The air for the breaker's housing enters through the open bottom of two hoods, one on each side wall. Each needs a carrier for its filter mat, which a crew changes from below, perhaps once a year, with one spanner.

The mat is soft, 15 mm thick, 1382 mm long and 109 mm wide. Datum: the hood's lower edge, at the wall. Inside, the hood measures 1396 mm between its two end cheeks and 112 mm from the wall to its front. Each cheek, of 2 mm steel, has a 6.6 mm hole, 52 mm from the wall and 32 mm up. These holes are the only fixing points, and the inside can't be reached once the carrier is in.

The vents begin 119 mm up and have 0.106 m² of opening; don't throttle them much. Rain splashes up from below. Order quantity is 600 a year.

The mat needs support from below, with as much open area as possible, and the carrier can be held only at its ends. I fold it from 3 mm S235 and powder coat it.

The floor is 1394 × 104 mm. Eight openings of 74 × 145 mm give 0.085 m², four fifths of the vents' area. The 20 mm webs between them keep the soft mat from dropping through. The mat is wider than the floor and narrows the gaps beside it.

The ends fold up 40 mm and are tapped M6, 28 mm above the underside. Screws then go in from outside without nuts and pass over the mat.

The tray is 1394 mm long over its ends, 2 mm less than the hood measures inside. At the full 1396 mm it would have no play, and the scatter of the folds and the powder coat would jam it. The screws draw the 1 mm at each end shut.

Beside the openings only two 15 mm strips carry the 16 N of weight. With the ends screwed flat to the cheeks, the sag is about 16 × 1394³ / (384 × 210,000 × 67.5) = 8 mm; 2 mm sheet would give some 18 mm. This is the tray's weak point, and should be measured on the first one.

The part in OpenSCAD (millimetres):

```openscad
// Filter tray. Slotted tray in the hood's mouth; the screws at its ends hold it.
// Origin: the middle of the underside, 57 mm out from the wall and 4 mm above the hood's lower edge; x points away from the wall, z up.

$fn = 96;

HOOD_HALF = 700;
HOOD_OUT = 114;
HOOD_T = 2;
SCREEN_SCREW = [52, 32];  // out from the wall, up from the hood's edge
TRAY_T = 3;
TRAY_UP = 4;
TRAY_PLAY = 1;  // at each end, for the folds' scatter and the powder coat; the screws draw it shut

half = HOOD_HALF - HOOD_T - TRAY_PLAY;
height = 40;
width = HOOD_OUT - 10;
slots = 8;
pitch = 165;
eps = 0.1;

// A rectangle standing on y = 0, its two lower corners rounded.
module round_bottom(half, height, r) {
    hull() {
        for (side = [-1, 1])
            translate([side * (half - r), r]) circle(r);
        translate([-half, r]) square([2 * half, height - r]);
    }
}

// The section of a bent sheet, with inner bend radius r.
module trough(half, height, t, r) {
    difference() {
        round_bottom(half, height, r + t);
        translate([0, t]) round_bottom(half - t, height - t + eps, r);
    }
}

module rounded_rectangle(size, r) {
    offset(r) square([size[0] - 2 * r, size[1] - 2 * r], center = true);
}

difference() {
    rotate([90, 0, 90])
        linear_extrude(width, center = true)
            trough(half, height, TRAY_T, TRAY_T);

    for (i = [0 : slots - 1])
        translate([0, (i - (slots - 1) / 2) * pitch, -eps])
            linear_extrude(TRAY_T + 2 * eps)
                rounded_rectangle([HOOD_OUT - 40, 145], 8);

    translate([SCREEN_SCREW[0] - HOOD_OUT / 2, 0, SCREEN_SCREW[1] - TRAY_UP])
        rotate([90, 0, 0])
            cylinder(d = 6, h = 2 * (half + eps), center = true);
}
```
